Six joints on a lifting boom share one pin design, 1,200 a year in all. At each, two 12 mm steel plates stand with their outer faces 124 mm apart and have 30 mm H8 holes. Between them turns a cylinder eye or a bushed roller or lever, up to 99 mm wide.

The worst joint for bending is a cylinder foot at 80 kN. The pin must not turn in the plates, or it will wear their holes; a small fixed bar can be provided beside it. Service staff grease the middle of the joint from outside and draw the pin out to one side with hand tools. Rain and site dust are normal.

If the eye loads the pin evenly, 40 kN a side acts on a lever of about 31 mm and bends the middle with 1.25 kN m. In a 30 mm pin that is up to about 570 MPa beside the grease hole, too much for S355, so it is 42CrMo4, quenched and tempered, which yields at 650 MPa or more in bar thick enough for the head. Shear is mild: 64 MPa at the plate where the end thread weakens it.

The shank is turned, induction hardened, ground to 29.94 mm and plated. Plating can leave hydrogen in the hardened skin, which may then crack under load, so each pin is baked within four hours of plating, below the low temperature at which that skin was tempered after hardening. A 50 x 5 mm head stops it on one side. A flat milled 4 mm into the head lies against the fixed bar, so the pin can't turn.

The other end has an M10 thread, 20 mm deep, for a retaining cap and screw. The shank is 0.5 mm longer than the plates, so the cap doesn't clamp them. A 7 mm bore from the head, with an M8 x 1 mouth for a flush nipple, leads grease to a 4 mm cross hole at mid-length.

The model, in CadQuery:

```python
"""Boom pin."""

from math import radians, tan
import cadquery as cq

cheek_t = 12
running = 0.06
end_play = 0.5
pitch_of = {3: 0.5, 4: 0.7, 5: 0.8, 6: 1, 8: 1.25, 10: 1.5, 12: 1.75, 16: 2, 20: 2.5}
pin_d = 30
pin_head = (50, 5)
pin_relief = 0.75
pin_flat = 4
pin_nipple, grease_bore, grease_hole = (8, 1, 8), 7, 4  # thread, pitch, depth; the way along a pin, and across it
outer_tube = (100, 180, 6, 12)
boom_grip = outer_tube[0] + 2 * cheek_t


def port(d, depth, core, bottom):
    """A thread down from z = 0, in a drilled hole that goes on to bottom and ends in the drill's point."""
    return (
        cq.Workplane("XZ")
        .polyline([(0, 0), (d / 2, 0), (d / 2, -depth), (core / 2, -depth), (core / 2, -bottom), (0, -bottom - core / 2 * tan(radians(31)))])
        .close()
        .revolve(360, (0, 0, 0), (0, 1, 0))
    )


def tapped(d, depth):
    """A blind thread, with its tap drill two pitches deeper."""
    return port(d, depth, round(d - pitch_of[d], 1), depth + 2 * pitch_of[d])


def pin(d, grip, head=pin_head, thread=(10, 20), greased=()):
    """A headed pin; a flat keeps it from turning, and a cap and a screw keep it in. greased: where grease comes out, from its middle."""
    r, length = (d - running) / 2, grip + end_play
    piece = (
        cq.Workplane("XZ")
        .moveTo(0, -head[1])
        .lineTo(head[0] / 2 - 1, -head[1])
        .lineTo(head[0] / 2, 1 - head[1])
        .lineTo(head[0] / 2, 0)
        .lineTo(r, 0)
        .threePointArc((r - pin_relief, pin_relief), (r, 2 * pin_relief))  # run-out for the grinding wheel
        .lineTo(r, length - 1.5)
        .lineTo(r - 1, length)
        .lineTo(0, length)
        .close()
        .revolve(360, (0, 0, 0), (0, 1, 0))
    )
    flat = cq.Workplane("XY", origin=(head[0] / 2 - pin_flat, 0, 0)).box(2 * pin_flat, head[0], 2 * head[1], centered=(False, True, True))
    piece = piece.cut(flat).cut(tapped(*thread).translate((0, 0, length)))
    if greased:
        way = port(pin_nipple[0], pin_nipple[2], grease_bore, grease_end(grip, greased) + head[1])
        piece = piece.cut(way.rotate((0, 0, 0), (1, 0, 0), 180).translate((0, 0, -head[1])))
        across = (
            cq.Workplane("YZ", origin=(0, 0, grip / 2))
            .pushPoints([(0, z) for z in greased])
            .circle(grease_hole / 2)
            .extrude(d / 2)
        )
        piece = piece.cut(across)
    return piece


def grease_end(grip, greased):
    return grip / 2 + max(greased) + grease_hole


result = pin(pin_d, boom_grip, greased=[0])
```
